Each wheel's gearbox has three planet gears, and each gear runs on one 608 ball bearing (8 × 22 × 7). Design the pin that carries this bearing from one side. It does not turn.

Datum: the carrier plate's face on the bearing's side.

- The carrier is steel, 6 mm thick, with an 8.00 mm hole. The wheel shell turns 1.5 mm beyond its far face.
- The bearing's near face must stand 3 mm off the datum, so that the gear clears the carrier. The far face is then at 10 mm.
- Another rotating disc starts at 19.5 mm.
- The bearing's outer ring turns with the gear, so the pin may touch only the inner ring, about 12 mm across.
- At peak wheel torque the gear pushes the pin sideways with 430 N, at the bearing's middle.

It runs in grease. 3,600 a year.

A cantilevered pin is judged at its root. The load acts 6.5 mm from the carrier, so 430 × 6.5 = 2,800 N mm on an 8 mm section gives about 56 MPa. C45 carries that without hardening, and as the bearing brings its own raceway, the pin needs none. It is round throughout, so I turn it.

A 12 mm collar, 3 mm long, sits between carrier and bearing. It sets the gear's distance and touches the inner ring only. On one side of it an 8.04 mm shank is pressed into the carrier until the collar seats. It ends flush with the far face, clear of the wheel shell, with a taper to start it in the hole.

On the other side is an 8.006 mm seat for the bearing. Beyond it a groove, 7.6 mm across and 0.9 wide, takes a standard circlip that keeps the bearing on. The pin ends 12.1 mm from the datum, well short of the disc.

The part in build123d (millimetres):

```python
"""Planet pin. The brief's datum lies at z = 68.5 (CARRIER_A), and its distances toward the bearing run to -z."""

from build123d import *

PRESS, JOURNAL = 0.04, 0.006  # over size: press seats, which are knurled where they lie in aluminium, and k5 journals
PLANET_PIN_R, ROTOR_PIN_R, SHELL_PIN_R, LID_PIN_R = ((d + JOURNAL) / 2 for d in (8, 15, 10, 20))
CARRIER_A = 68.5
CARRIER_T = 6
PLANET_BEARING_A = 58.5
PIN_PROFILE = [(3.6, 56.4), (PLANET_PIN_R, 56.8), (PLANET_PIN_R, 57.6), (3.8, 57.6), (3.8, PLANET_BEARING_A), (PLANET_PIN_R, PLANET_BEARING_A), (PLANET_PIN_R, 65.5), (6, 65.5), (6, CARRIER_A),
               (4 + PRESS / 2, CARRIER_A), (4 + PRESS / 2, 74), (3.6, CARRIER_A + CARRIER_T)]


def turned(profile, mode=Mode.ADD):
    """Revolves a profile of radius and height about z."""
    with BuildSketch(Plane.XZ) as face:
        Polygon(*profile, align=None)
    revolve(face.sketch, Axis.Z, mode=mode)


with BuildPart() as pin:
    turned([(0, PIN_PROFILE[0][1]), *PIN_PROFILE, (0, PIN_PROFILE[-1][1])])

result = pin.part
```
